Inside a robot's base, a bundle of cables 31 × 19 mm rises along the vertical turning axis and must be held there, so that its twist doesn't reach the connectors. Taking x to the rear and y to the right from that axis, the casting offers two downward-facing pads, 11 mm across, at (−24, −75) and (4, −78); the bundle's clamp has two M4 screws 52 mm apart in x, 23 mm below the pads, and bears on a plane at y = −9.5. A motor begins at x = 37, a screw head with a 12 mm washer hangs 8 mm down at (34, −68), a fitter may tug the bundle upward with 150 N, and we build 300 bases a year.

The pads face down and the clamp's plane is upright, so one bend joins them: an angle in 5 mm 5052-H32, laser cut and folded. This alloy folds without cracking at the 7.5 mm inside radius.

The upright leg is 66 mm wide, which leaves 7 mm outside each clamp screw. Its M4 threads are tapped straight into the 5 mm sheet, so no nuts are needed where a hand hardly reaches. The flat leg narrows to 45 mm at the pads. At full width it would run into the screw head at (34, −68).

Two M5 screws hold it. A 150 N tug on the axis acts about 76 mm from them: 11.4 N m on the 34 × 5 mm that the two holes leave of the width, or 80 MPa. The alloy yields at about 190 MPa.

The part in CadQuery (millimetres):

```python
"""Harness bracket."""

import cadquery as cq

CLEARANCE = {3: 3.4, 4: 4.5, 5: 5.5, 6: 6.6, 8: 9, 10: 11, 12: 13.5}

CLAMP_HIGH = 19
CLAMP_HOLES = 52
CLAMP_EAR = 7
J1_PLATE_TOP = 158
J1_PLATE = 8
J1_MOTOR_FACE = J1_PLATE_TOP - J1_PLATE
BRACKET_SHEET, BRACKET_BEND, BRACKET_REACH, BRACKET_DROP, BASE_CLAMP_AT = 5, 7.5, 86, 34, (0, 127)
BRACKET_SCREWS = [(-24, -75), (4, -78)]  # M5
BASE_CLAMP_M = 4

face, t = -CLAMP_HIGH / 2, BRACKET_SHEET

# The bent sheet, seen from the side
side = (
    cq.Workplane("YZ", origin=(-CLAMP_HOLES, 0, 0))
    .polyline([
        (-BRACKET_REACH - t, 0),
        (-BRACKET_REACH - t, -t),
        (face - t, -t),
        (face - t, -BRACKET_DROP),
        (face, -BRACKET_DROP),
        (face, 0),
    ])
    .close()
    .extrude(2 * CLAMP_HOLES)
    .edges(cq.selectors.NearestToPointSelector((0, face - t, -t)))
    .fillet(BRACKET_BEND)
    .edges(cq.selectors.NearestToPointSelector((0, face, 0)))
    .fillet(BRACKET_BEND + t)
)

# The harness bracket from above, about the turning axis; its corner is cut away for the screw head at (34, -68).
half, narrow = CLAMP_HOLES / 2 + CLAMP_EAR, BRACKET_SCREWS[1][0] + 8
bracket_plan = (
    cq.Workplane("XY", origin=(0, 0, t))
    .polyline([
        (-half, -BRACKET_REACH),
        (narrow, -BRACKET_REACH),
        (narrow, -52),
        (half, -30),
        (half, 0),
        (-half, 0),
    ])
    .close()
    .pushPoints(BRACKET_SCREWS)
    .circle(CLEARANCE[5] / 2)
    .extrude(-BRACKET_DROP - 2 * t)
    .edges("|Z and <Y")
    .fillet(6)
    .edges("|Z")
    .edges(cq.selectors.BoxSelector((narrow - 1, -53, -100), (half + 1, -29, 100)))
    .fillet(10)
)

# M4 for the clamp
clamp_holes = (
    cq.Workplane("XZ", origin=(0, face, 0))
    .pushPoints([(u, BASE_CLAMP_AT[1] - J1_MOTOR_FACE) for u in (-CLAMP_HOLES / 2, CLAMP_HOLES / 2)])
    .circle(BASE_CLAMP_M / 2)
    .extrude(t + 0.5)
)

result = side.intersect(bracket_plan).cut(clamp_holes)
```
